The arm turns a lead screw by hand in an engine leveler. The screw needs 10 N m at full load, and the hand should not have to push with much more than 100 N. At its hub the arm is welded to a 24 mm hexagon nut, which has a centring spigot 17 mm in diameter and 2 mm long. At its other end it holds a grip spindle with an M6 stud and a 10 mm shoulder. A careless hand may push along the arm with 200 N at the middle of the grip, 44 mm out from the arm. The workshop is damp at times; 10,000 a year.

10 N m at 100 N asks for a 100 mm radius. A flat blank is enough for that, pierced and blanked from 5 mm S355.

The sideways push sets the thickness. 200 N × 44 mm = 8.8 N m bends the arm at the spindle hole, where 17 mm of width less the 6.4 mm hole leaves 10.6 mm. That gives 200 MPa. Sheet of 3 mm would see about 550 MPa and yield.

The hub has a radius of 14 mm round a 17.2 mm hole, so the metal left beside the hole is 5.4 mm wide, just over the sheet's thickness, which the punch needs. The hole is 0.2 mm over the spigot, and because the spigot fills only 2 mm of it, the rest holds the weld. Straight sides run tangent from hub to tip. Zinc plating comes after welding.

CAD program (build123d, mm):

```python
"""Crank arm."""

from math import acos, degrees
from build123d import *

CRANK_R, ARM_T, ARM_HUB_R, ARM_TIP_R, M6_HOLE = 100, 5, 14, 8.5, 6.4
ARM_HOLE = 17.2

side = Vector(1, 0).rotate(Axis.Z, degrees(acos((ARM_HUB_R - ARM_TIP_R) / CRANK_R)))
hub, tip = side * ARM_HUB_R, side * ARM_TIP_R + (CRANK_R, 0)
with BuildPart() as arm:
    with BuildSketch():
        Polygon((hub.X, -hub.Y), (tip.X, -tip.Y), tip, hub, align=None)
        for x, r, hole in ((0, ARM_HUB_R, ARM_HOLE), (CRANK_R, ARM_TIP_R, M6_HOLE)):
            with Locations((x, 0)):
                Circle(r)
                Circle(hole / 2, mode=Mode.SUBTRACT)
    extrude(amount=ARM_T)

result = arm.part
```
